Please design the upper half of the clamp that holds a drone's arm tube at its root. Measure from the tube's axis.

- The tube is 40 mm across with a 1 mm wall.
- The lower half ends 0.5 mm below the axis. It has M4 threads 25 mm to each side, for 25 mm cap screws from above.
- A 2 mm plate lies on top, its underside 24 mm above the axis. M4 x 8 button screws come down through it, 16 mm to each side. At the outer clamp another comes down on the centre line, and must enter a 4.2 mm hole in the tube.

Each arm has two clamps, 47 mm apart. At a peak rotor thrust of 150 N the tube pushes up on the outer one with 1.9 kN. The bolts must grip the tube without crushing it. We need 480 a year, all alike.

The cap must resist 1.9 kN, and its bolts must not crush a thin tube. I mill it from 7075, 60 mm wide and 10 mm along the arm.

Its lower faces stop 0.5 mm above the axis. The halves therefore stay 1 mm apart, and the bolts close on the tube instead of on each other. At 1.5 N m each M4 pulls about 1.9 kN, so the pair holds twice the load.

The bolt heads sit in 7.5 mm counterbores, 10 mm deep. That keeps them clear of the plate, and gives a 25 mm screw 10.5 mm of thread in the lower half.

Three M4 threads take the plate's screws. The middle one passes through the 4 mm crown, so an 8 mm screw reaches 2 mm beyond it and pins the tube. Both clamps get this hole, which keeps all caps alike.

The model, in OpenSCAD:

```openscad
// Clamp cap.

$fn = 96;

CLEAR_4 = 4.5;
CLAMP_W = 60;
CLAMP_H = 24;
CLAMP_T = 10;
CLAMP_GAP = 0.5;  // the halves stay apart; their bolts are tightened to 1.5 N m
CLAMP_BOLT = 25;
CAP_COUNTERBORE = [7.5, 10];  // diameter, depth
DECK_SCREW_X = 16;
ROOT_D = 40;
eps = 0.01;

function both(half) = [-half, half];

// Hole along y, from start out through the top of the clamp
module rod(d, x, start = 0) {
    translate([x, start, 0])
        rotate([-90, 0, 0])
            cylinder(d = d, h = CLAMP_H - start + eps);
}

module clamp_outline() {
    offset(r = 0.8)
        offset(delta = -0.8)
            difference() {
                translate([-CLAMP_W / 2, CLAMP_GAP])
                    square([CLAMP_W, CLAMP_H - CLAMP_GAP]);
                circle(d = ROOT_D, $fn = 192);
            }
}

module root_clamp(tapped) {
    difference() {
        linear_extrude(CLAMP_T, center = true)
            clamp_outline();
        for (x = tapped)
            rod(4, x);
    }
}

difference() {
    root_clamp([0, each both(DECK_SCREW_X)]);
    for (x = both(CLAMP_BOLT)) {
        rod(CLEAR_4, x);
        rod(CAP_COUNTERBORE[0], x, CLAMP_H - CAP_COUNTERBORE[1]);
    }
}
```
